At each of three shelf levels, a rail joins the front and rear legs on the left side of a cabinet. The legs are 28 mm round poles, 382 mm apart between axes and 388 mm left of the cabinet's middle. The rail's inner side should lie flush with theirs, at 374 mm, and woven cane passes outside at 397.5 mm.

A 28 mm shelf rail butts against it from inside at the same height, centred 26 mm behind the front leg's axis, and is drawn up by a 4 mm screw from outside. That rail brings up to 38 N down. A child pulling at the shelf can put 250 N along the side rail. Binding cane will cover the joints at the legs. Indoor use, 1,200 rails a year.

Between the flush line and the weave there are 23.5 mm, so a 22 mm rattan pole fits with 1.5 mm to spare for the binding cane. Rattan is solid; in a hollow bamboo pole the end screws would find nothing to bite. It is sawn, then coped and drilled in a jig.

The copes match the 28 mm legs but are offset 3 mm outward, because the thinner rail lies flush inside and not on the legs' centre line. The coped ends keep it from turning. The horns are cut back 10 mm short of the legs' axes so that they don't feather.

A long pull on a glued end needs backing, so each end has a 3 mm pilot for a screw through the leg. These pilots lie 3 mm above the axis. The cross hole for the shelf rail's screw lies 3 mm below it, and 5 mm behind the shelf rail's centre, farther from the rail's end.

CAD program (FreeCAD, mm):

```python
"""Left side rail.

The origin is the middle of the rail's own axis. +X points out of the cabinet, to its left,
+Y to the front leg and +Z up.
"""

import FreeCAD as App
import Part
from FreeCAD import Vector

POLE = 28
SLIM = 22
LEG_X = 388
DEPTH = 382  # between the centres of the legs
MID_Y = DEPTH / 2
SIDE_X = LEG_X - (POLE - SLIM) / 2  # side rails lie flush with the inside of the legs
SEAT = 2  # the shelf rail's axis lies a pole's diameter less this behind the front leg's
RAIL_Y = POLE - SEAT
HORN = 10
SIDES = (-1, 1)
SCREW_D, CLEAR_D, PILOT_D = 4, 4.5, 3
FRAME_SCREW = 55
SINK = 2  # heads lie this far under the crest of a pole
STAGGER = 3  # screws that cross pass above and below the level
SET_BACK = 5  # a shelf rail's end screws lie behind its axis, away from the side rails' ends

SIDE_HALF = MID_Y - HORN

pole = Part.makeCylinder(SLIM / 2, 2 * SIDE_HALF, Vector(0, -SIDE_HALF, 0), Vector(0, 1, 0))

# The ends are coped to fit the legs
copes = [
    Part.makeCylinder(POLE / 2, 40, Vector(LEG_X - SIDE_X, s * MID_Y, -20)) for s in SIDES
]

# Pilot holes for the screws that come through the legs, with drill points
pilot_start = MID_Y - POLE / 2 + 0.5
pilot_end = pilot_start - (FRAME_SCREW + SINK - POLE + 1)
point = 0.3 * PILOT_D
pilot = Part.makeCylinder(
    PILOT_D / 2, pilot_start + 1 - pilot_end, Vector(0, pilot_end, STAGGER), Vector(0, 1, 0)
).fuse(
    Part.makeCone(0, PILOT_D / 2, point, Vector(0, pilot_end - point, STAGGER), Vector(0, 1, 0))
)

pole = pole.cut(copes).cut(pilot).cut(pilot.mirror(Vector(0, 0, 0), Vector(0, 1, 0)))

# Countersunk hole for the shelf rail's end screw, started 1 mm clear of the work
start = Vector(SLIM / 2 + 1, MID_Y - RAIL_Y - SET_BACK, -STAGGER)
head_r = SCREW_D + SINK + 1
hole = Part.makeCylinder(CLEAR_D / 2, SLIM + 2, start, Vector(-1, 0, 0))
countersink = Part.makeCone(head_r, 0, head_r, start, Vector(-1, 0, 0))

result = pole.cut(hole.fuse(countersink))
Part.show(result)
```
